The visible front frame of a folding fan's head joins its two grilles and forms the hinge end. Dimensions are from the fan's axis, with z forward from the head's back and the hinge towards -y. The front grille's rim is 64.8 mm square with rounded corners; its 67.2 mm flange must be held from the front at z = 12.8. Four 1.7 x 6 mm tapping screws, with 1.3 mm points and their heads seated at z = 6.3, come from behind at (±9.7, 36) and (±29.5, -32.5), clamping 1 mm ears whose front faces lie at z = 8.7. The rear grille's edge is 76.6 mm square, but beyond y = -21, towards the hinge, it is at most 74.2 mm wide and ends at y = -37.8. The hinge axis is at y = -40, z = 0.5: a 7.6 mm barrel between x = -9 and 8.1, and knuckles of 4.3 mm radius from x = ±9 out to x = ±17.7, which this piece swings round by 181°. There its end meets the base's flat end; a 20 N push on the far tip, 80 mm away, then presses on that contact. The head may be up to 90 mm wide. 200,000 a year, for indoor use.

It is an open-backed ABS moulding, so cavity and core part straight along the fan's axis with no slides. The outside is 80 mm square with rounded corners, and the walls are mostly about 1.5 mm.

The window is 65 mm square. Its 2.2 mm thick edge overlaps the grille's flange by 1.1 mm, so the grille goes in from behind and cannot be pulled out forwards. A rib about 4 mm high runs round behind the window and stiffens the narrow sides; it is notched for the motor leads. Four drafted bosses end at z = 8.7 and take in 3.6 mm of each screw; 1.3 mm of that is its point, so 2.3 mm of full thread holds.

Towards the hinge the frame deepens into a foot as wide as the head. The foot's end is the opening stop. Contact reaches up to 15 mm from the axis, so the push gives at least 20 x 80 / 15 = 107 N, and more if the ends bear nearer the axis. The face is over 2 mm thick there, which may show slight sink. The foot clears the knuckles by 0.4 mm round them and at their outer ends. At the left knuckle's inner end, x = -9, its room runs on to x = -8.6, which gives 0.4 mm there too. A room that ended level with the knuckle would leave only about 0.02 mm, and the foot could rub as the head swings.

CAD program (CadQuery, mm):

```python
"""Head frame."""

import cadquery as cq
from math import atan2, cos, radians, sin, tan

WIDTH = 80
HALF = WIDTH / 2
DRAFT = 0.6
FIT = 0.1
BASE_H = 16
MID = BASE_H / 2
RIB = 1.4
HINGE_Y = 0.5
HINGE_Z = 16.5
KNUCKLE_R, KNUCKLE_IN, KNUCKLE_OUT = 4.3, 9, 17.7
BARREL_R, SWING_GAP = 3.8, 0.4
COLLAR_T = 0.7
BARREL_END = KNUCKLE_IN - COLLAR_T - 2 * FIT
WIRE_IN_X = 3
AXIS_Y, AXIS_Z = -40, HINGE_Z - BASE_H
FOOT_Y, FOOT_TOP = AXIS_Y + HINGE_Y, -22
STRAIGHT = 14.5  # the head's rounded squares share their corner centres; each is named by its half width
WINDOW, BEAD = 32.5, 34.9
SEAM, LIP, FACE = 8.5, 12.8, 15
SHOULDERS = [(-STRAIGHT, 13, 14.3, 1.2), (-21, 13, 14.3, 1.2), (-27, 13, 14.3, 1.3), (-33.5, 11.4, 14.4, 1.8), (AXIS_Y, 9.2, 15.5, 2.5)]  # y, crease, top, blend
FRAME_IN, SKIRT_IN, SKIRT_Z, END_WALL = 38.4, 37.2, 2.8, 1.5
TOP_SCREWS, FOOT_SCREWS = [(-9.7, 36), (9.7, 36)], [(-29.5, -32.5), (29.5, -32.5)]
BOSS_Z = 8.7
FRONT = 19
FLANGE = WINDOW + 1.1
SCREW_D = 1.7
BOSS_D = 4
PILOT = 0.8
LEAN = tan(radians(DRAFT))


def block(x0, x1, y0, y1, z0, z1):
    return cq.Workplane().box(x1 - x0, y1 - y0, z1 - z0, centered=False).translate((x0, y0, z0))


def rod(r, x0, x1, y, z):
    """A cylinder along x."""
    return cq.Workplane("YZ", origin=(x0, y, z)).circle(r).extrude(x1 - x0)


def slab(half, z0, z1, taper=0):
    """A rounded square from z0 to z1; it narrows by taper."""
    way = 1 if z1 > z0 else -1
    outline = cq.Sketch().rect(2 * half, 2 * half).vertices().fillet(half - STRAIGHT)
    plane = cq.Plane((0, 0, z0), (1, 0, 0), (0, 0, way))
    return cq.Workplane(plane).placeSketch(outline).extrude(abs(z1 - z0), taper=taper)


def posts(places, d, z0, z1, taper):
    """Bosses or core pins, d across at z0."""
    high, r = abs(z1 - z0), d / 2
    post = cq.Solid.makeCone(r, r - high * tan(radians(taper)), high, cq.Vector(0, 0, z0), cq.Vector(0, 0, z1 - z0))
    return cq.Workplane().pushPoints(places).eachpoint(lambda loc: post.moved(loc))


def shoulder(y, crease, top, blend):
    """The frame's section at y: a side wall, a soft crease and a crowned bevel."""
    run = MID - FIT
    half_sweep = atan2(top - crease, run)
    crown_r = run / sin(2 * half_sweep)
    mid_x = HALF - MID + crown_r * sin(half_sweep)
    mid_z = top - crown_r * (1 - cos(half_sweep))
    outline = (
        cq.Workplane("XZ", origin=(0, y, 0))
        .moveTo(-HALF, SEAM)
        .lineTo(HALF, SEAM)
        .lineTo(HALF - FIT, crease)
        .threePointArc((mid_x, mid_z), (HALF - MID, top))
        .lineTo(MID - HALF, top)
        .threePointArc((-mid_x, mid_z), (FIT - HALF, crease))
        .close()
        .val()
    )
    return outline.fillet2D(blend, [v for v in outline.Vertices() if abs(v.Z - crease) < FIT])


def beyond(y, z):
    """All the space on the +y side of a drafted plane through y, z."""
    return (
        cq.Workplane("YZ")
        .polyline([(y - (FRONT + z) * LEAN, -FRONT), (WIDTH, -FRONT), (WIDTH, FRONT), (y + (FRONT - z) * LEAN, FRONT)])
        .close()
        .extrude(WIDTH, both=True)
    )


def foot_bar():
    """The round-sided back of the head's foot."""
    return (
        cq.Workplane("XZ", origin=(0, AXIS_Y, SEAM))
        .slot2D(WIDTH, 2 * SEAM)
        .extrude(AXIS_Y)
        .intersect(block(-WIDTH, WIDTH, AXIS_Y - 1, 1, -1, SEAM))
        .cut(beyond(FOOT_TOP, SEAM))
    )


def frame_room():
    """The hollow behind the frame's face."""
    bevel, foot_in, foot_out = 1.6, FOOT_Y + END_WALL, FOOT_TOP + 2
    band = (
        slab(FRAME_IN + FIT, SEAM - 1, LIP, taper=1)
        .faces(">Z").edges().chamfer(bevel)
        .intersect(beyond(FOOT_TOP, SEAM))
    )
    return (
        cq.Workplane(origin=(0, (foot_in + foot_out) / 2, -1))
        .rect(2 * (SKIRT_IN + FIT + LEAN), foot_out - foot_in + 2 * LEAN)
        .extrude(LIP + 1, taper=DRAFT)
        .faces(">Z").edges("|Y").chamfer(bevel)
        .union(band)
    )


def barrel(r):
    return rod(r, -KNUCKLE_IN, BARREL_END, AXIS_Y, AXIS_Z)


def knuckle_room(x0, x1):
    """Swing room for a knuckle, with drafted ends."""
    top, flare = AXIS_Z + KNUCKLE_R, BASE_H * LEAN
    ends = (
        cq.Workplane("XZ", origin=(0, AXIS_Y, 0))
        .polyline([(x0 - flare, top - BASE_H), (x1 + flare, top - BASE_H), (x1 - flare, top + BASE_H), (x0 + flare, top + BASE_H)])
        .close()
        .extrude(BASE_H, both=True)
    )
    return rod(KNUCKLE_R + SWING_GAP, x0 - 1, x1 + 1, AXIS_Y, AXIS_Z).intersect(ends)


def frame_rib():
    """Stiffens the frame all round the window, and is notched for the leads."""
    rib = slab(FLANGE + 0.3 + RIB, LIP + FIT, BOSS_Z + 0.2, taper=1).cut(slab(FLANGE + 0.4, BOSS_Z, LIP + FIT, taper=1))
    return rib.cut(block(-2, WIRE_IN_X + 1, AXIS_Y, 0, 0, FACE))


sections = [shoulder(*row) for row in SHOULDERS]
path = (
    cq.Workplane()
    .moveTo(WINDOW, -STRAIGHT)
    .lineTo(WINDOW, STRAIGHT)
    .tangentArcPoint((STRAIGHT, WINDOW), relative=False)
    .lineTo(-STRAIGHT, WINDOW)
    .tangentArcPoint((-WINDOW, STRAIGHT), relative=False)
    .lineTo(-WINDOW, -STRAIGHT)
    .wire()
    .val()
)
side = cq.Face.makeFromWires(sections[0]).intersect(block(WINDOW - 1, WIDTH, AXIS_Y, 0, 0, FRONT).val()).Faces()[0]
knuckle_end = KNUCKLE_OUT + SWING_GAP

result = (
    cq.Workplane(obj=cq.Solid.sweep(side, path))
    .union(cq.Workplane(obj=cq.Solid.makeLoft(sections)))
    .union(foot_bar())
    .cut(block(-HALF, HALF, FOOT_Y + END_WALL + FIT, 0, -1, SKIRT_Z))  # the rear grille closes the foot
    .intersect(beyond(FOOT_Y, AXIS_Z))
    .union(slab(BEAD, LIP, FACE).faces(">Z").edges().fillet(0.8))
    .cut(slab(WINDOW, SEAM, FRONT))
    .cut(frame_room())
    .cut(barrel(BARREL_R + 2 * FIT))
    .cut(knuckle_room(-knuckle_end, SWING_GAP - KNUCKLE_IN))  # clears the knuckle's inner end too
    .cut(knuckle_room(BARREL_END, knuckle_end))
    .union(frame_rib())
    .union(posts(TOP_SCREWS + FOOT_SCREWS, BOSS_D + FIT, LIP + FIT, BOSS_Z, 1))
    .cut(posts(TOP_SCREWS + FOOT_SCREWS, PILOT * SCREW_D + FIT / 2, BOSS_Z, LIP + FIT, 1))
)
```
